Downstream of a chiller's hot gas valve, a pipe leads the gas down to a tee at the evaporator's inlet, where it offsets part of the cooling. Taking the centre of the valve's outlet mouth as datum, the valve's axis is level and the tee's branch points straight up, 195 mm ahead in the same upright plane, with its mouth 230 mm lower; both sockets take 10 mm tube and are 10 mm deep. Gas at up to an estimated 90 °C arrives in pulses, the pressure can't pass 32 bar, the 0.54 kg valve hangs in its pipes, and production is 400 a year.

The gas has to turn from level to straight down. Instead of one square corner, I use two bends of about 57° and 33° with a sloping run between them. Measured along the axes, this takes 368 mm of tube instead of 445 mm.

Both bends lie in one plane, so the tube isn't turned between them. The pipe runs level and then only falls, so oil finds no low place to collect before the tee.

It is copper, 10 × 1 mm, bent at a radius of 20 mm. About 84 mm stays straight at the valve and 67 mm at the tee, well beyond the 10 mm that each socket takes. At 32 bar the wall carries 3.2 × 4.5 / 1 = 14 MPa. Each hot pulse lengthens the pipe a little, and the two bends give way to that more easily than a straight tube between fixed sockets would.

CAD program (CadQuery, mm):

```python
"""Bypass outlet pipe. The origin is its end in the valve's socket, 10 mm inside the outlet mouth; y runs ahead and z up."""

import cadquery as cq

SOCKET = 10
EVAP_Y = 251
EVAP_Z = 715
EVAP_PORTS = (72, 480)
GAS_Y = EVAP_Y - EVAP_PORTS[0] / 2
LOW_PORT = EVAP_Z - EVAP_PORTS[1] / 2
BYPASS_D = 10
PIPE_WALL = 1
PIPE_BEND = 2
RUN_Z = 727
TEE_GAP = 12
BYPASS_X = -192
SOLENOID_Y = -30
SOLENOID_L = 100
BYPASS_OUTLET = [
    (BYPASS_X, SOLENOID_Y + SOLENOID_L / 2 - SOCKET, RUN_Z),
    (BYPASS_X, 105, RUN_Z),
    (BYPASS_X, GAS_Y, 560),
    (BYPASS_X, GAS_Y, LOW_PORT + TEE_GAP),
]


def tube(route, d, bore, bend):
    """A tube along a route, about the route's first point."""
    points = [cq.Vector(*p) - cq.Vector(*route[0]) for p in route]
    path = cq.Wire.makePolygon(points).fillet(bend)
    profile = cq.Plane(origin=points[0], normal=points[1] - points[0])
    return cq.Workplane(profile).circle(d / 2).circle(bore / 2).sweep(path)


d = BYPASS_D

result = tube(BYPASS_OUTLET, d, d - 2 * PIPE_WALL, PIPE_BEND * d)
```
